A spray bar hangs and spins on this hollow shaft, at up to 2,000 rpm, with water at 276 bar inside. Zero is the bearing's upper face; minus is down.

- Bearing: 15 mm bore, 15.9 mm wide, inner ring 20.2 mm across. Water pushes the shaft down with 1,390 N.
- Seal ring: carbide, 9 mm outside, 4 mm bore, 4 mm long, with its running face at +4.1. It must stay tight when hot.
- Chamber above the bearing: 31 mm bore, with drain holes centred at +1. Keep seepage off the bearing.
- Cover under the bearing: 23 mm bore, down to −18.9.
- Spray bar: an M12 x 1 thread, about 10 mm of it engaged, over a copper ring 12.2 x 15.9 x 1.5 whose top lies at −28.9. It is tightened with 18 N m, and the shaft must be held meanwhile.

100 a year.

The water thrust decides the layout: the shaft hangs on the bearing by a solid collar, 19 mm across, at about 19 MPa. A circlip below only keeps the bearing on, and carries none of that thrust.

I turn it from stainless 303, which resists the water and cuts well. Above the collar the bar widens into a 28 mm slinger, level with the drain holes, which throws seepage outward.

The carbide ring sits 3 mm deep in a socket 0.04 mm smaller than itself. Hot steel grows more than carbide, so a plain sliding fit would loosen.

Below the bearing, two flats 13 mm apart take a spanner. The shoulder for the copper ring is 14.8 mm across.

The weakest section is the thread's relief groove, 10.4 mm outside with the 5 mm waterway inside: 65 mm². Tightening with 18 N m pulls about 8 kN, or 122 MPa. The water can push the joint apart with 4.7 kN at most.

CAD program (OpenSCAD, mm):

```openscad
// Head shaft. z points up; the bearing's upper face, the brief's zero, lies at z = -28.1 (BEARING_TOP).

$fn = 96;

EDGE = 0.4;  // lead-in on turned ends and bores
COLLAR_EDGE = 0.3;
M12 = [12, 1];
HEAD_L = 44;
WATERWAY = 5;
BEARING_3202 = [15, 35, 15.9, 20.2];
CIRCLIP_15 = [14.3, 1, 2.2, 3.6, 1.7];  // DIN 471: groove, thickness, width, lug, plier hole; it lies under the bearing and takes none of the thrust
BEARING_TOP = BEARING_3202[2] - HEAD_L;
// the shaft hangs on its bearing by the collar, and the slinger throws the seal's seepage outward
COLLAR_D = 19;
SLINGER_D = 28;
SLINGER_T = 2;
SEAL_FACE_Z = -24;
SEAT_D = 9;
SEAT_L = 4;
SEAT_PROUD = 1;
// the rings are pressed into sockets bored to H7, which stay tight when hot water grows the stainless more than the carbide
SEAT_TIGHT = 0.04;
SEAT_LEAD_IN = 0.3;
SHAFT_NECK_D = 14.8;
SHAFT_AF = 13;
SHAFT_FLATS_Z = [-54, -47];
SHAFT_SHOULDER_Z = -57;
SHAFT_TIP_Z = -68.5;
FINE_RELIEF = 1.6;

HEAD_SHAFT_TOP = SEAL_FACE_Z - SEAT_PROUD;
SLINGER_Z = HEAD_SHAFT_TOP - SLINGER_T;

// (diameter, z) points of the turned outline, from the tip up
HEAD_SHAFT_OUTSIDE = [
    [M12[0] - 1.4, SHAFT_TIP_Z],
    [M12[0], SHAFT_TIP_Z + 0.7],
    [M12[0], SHAFT_SHOULDER_Z],
    [SHAFT_NECK_D, SHAFT_SHOULDER_Z],
    [SHAFT_NECK_D, SHAFT_FLATS_Z[1] - EDGE],
    [BEARING_3202[0], SHAFT_FLATS_Z[1]],
    [BEARING_3202[0], BEARING_TOP],
    [COLLAR_D - 2 * COLLAR_EDGE, BEARING_TOP],
    [COLLAR_D, BEARING_TOP + COLLAR_EDGE],
    [COLLAR_D, SLINGER_Z],
    [SLINGER_D - 2 * COLLAR_EDGE, SLINGER_Z],
    [SLINGER_D, SLINGER_Z + COLLAR_EDGE],
    [SLINGER_D, HEAD_SHAFT_TOP - COLLAR_EDGE],
    [SLINGER_D - 2 * COLLAR_EDGE, HEAD_SHAFT_TOP]
];
HEAD_CLIP_GROOVE = [CIRCLIP_15[0], -HEAD_L - CIRCLIP_15[1] - 0.1, CIRCLIP_15[1] + 0.1];  // diameter, lower flank, width
SEAT_HOLE = SEAT_D - SEAT_TIGHT;
SEAT_FLOOR = SEAL_FACE_Z - SEAT_L;

// (diameter, z) points of the bore, from the top down
HEAD_SHAFT_INSIDE = [
    [SEAT_HOLE + SEAT_LEAD_IN, HEAD_SHAFT_TOP],
    [SEAT_HOLE, HEAD_SHAFT_TOP - SEAT_LEAD_IN],
    [SEAT_HOLE, SEAT_FLOOR],
    [WATERWAY, SEAT_FLOOR],
    [WATERWAY, SHAFT_TIP_Z]
];

function relief_d(thread) = thread[0] - 1.6 * thread[1];

// Half the section of a round piece about z, between two lists of (diameter, z).
module section(outside, inside) {
    polygon([for (p = concat(outside, inside)) [p[0] / 2, p[1]]]);
}

module groove(inner, outer, z, width) {
    translate([inner / 2, z])
        square([(outer - inner) / 2, width]);
}

// The run-out groove of an outside thread, from z up.
module relief(thread, z, width) {
    groove(relief_d(thread), thread[0] + 0.5, z, width);
}

// What the cutter takes off a round of diameter d to leave two flats.
module outside_flats(d, across) {
    difference() {
        circle(d);
        square([d + 1, across], center = true);
    }
}

difference() {
    rotate_extrude()
        difference() {
            section(HEAD_SHAFT_OUTSIDE, HEAD_SHAFT_INSIDE);
            groove(HEAD_CLIP_GROOVE[0], BEARING_3202[0] + 1, HEAD_CLIP_GROOVE[1], HEAD_CLIP_GROOVE[2]);
            relief(M12, SHAFT_SHOULDER_Z - FINE_RELIEF, FINE_RELIEF);
        }
    translate([0, 0, SHAFT_FLATS_Z[0]])
        linear_extrude(SHAFT_FLATS_Z[1] - SHAFT_FLATS_Z[0])
            outside_flats(SHAFT_NECK_D, SHAFT_AF);
}
```
